We need a seal behind the connector plate at the rear of a robot's base. It keeps cardboard dust and splashes out of the cable room.

The plate is 3 mm steel, 400 x 140 mm with 6 mm corners. It screws to a milled iron wall. Taking the plate's centre as datum, the wall has an opening of 356 x 104 mm with 15 mm corners, and eight M6 screws at x = ±64 and ±190, y = ±61. The plate may stand 2 mm off the wall when tight. Plugs are pulled now and then, and the plate comes off for service, so the seal should survive being reopened. Nothing moves in normal use. We build 600 robots a year, with one seal in each.

The thin plate is held at points up to 128 mm apart, so it will bow a little between screws. A soft seal follows that; a hard one would leave gaps. I use closed-cell EPDM foam, 3 mm thick, which the 2 mm gap squeezes by a third. The foam can't hold that gap by itself: M6 screws done up tight would crush it well past a third, and it would take a lasting set and seal badly once reopened. So a steel spacer ring, 6.4 x 10 mm and 2 mm thick, stands round each screw and stops the plate. The rings are pieces of their own, and I ask for eight of them on the robot's parts list.

The outline matches the plate and the window matches the wall opening, so no foam hangs in the way of the connectors. That leaves a band 22 mm wide at the ends and 18 mm along the long sides. The eight holes are 10.5 mm, because the usual 6.6 mm for an M6 screw would leave no room for the rings. On the long sides they sit mid-band, with 3.75 mm of foam to either edge, so the seal runs past every screw on both sides.

It is a flat shape, laser-cut from sheet with no tool to make.

The part in CadQuery (millimetres):

```python
"""Connector gasket."""

import cadquery as cq

SPACER_HOLE = 10.5  # takes the 10 mm spacer ring that stands round each screw and holds the gap
FOAM_T = 3
PANEL_W = 400
PANEL_H = 140
PANEL_OPENING = (PANEL_W - 2 * 22, 2 * 52, 15)  # width, height, corner radius
PANEL_SCREWS = [(x, y) for x in (-(PANEL_W / 2 - 10), PANEL_W / 2 - 10, -64, 64) for y in (-61, 61)]

t = FOAM_T
width, height, r = PANEL_OPENING
opening = cq.Workplane("XY").rect(width, height).extrude(t).edges("|Z").fillet(r)

result = (
    cq.Workplane("XY")
    .rect(PANEL_W, PANEL_H)
    .extrude(t)
    .edges("|Z")
    .fillet(6)
    .cut(opening)
    .cut(cq.Workplane("XY").pushPoints(PANEL_SCREWS).circle(SPACER_HOLE / 2).extrude(t))
)
```
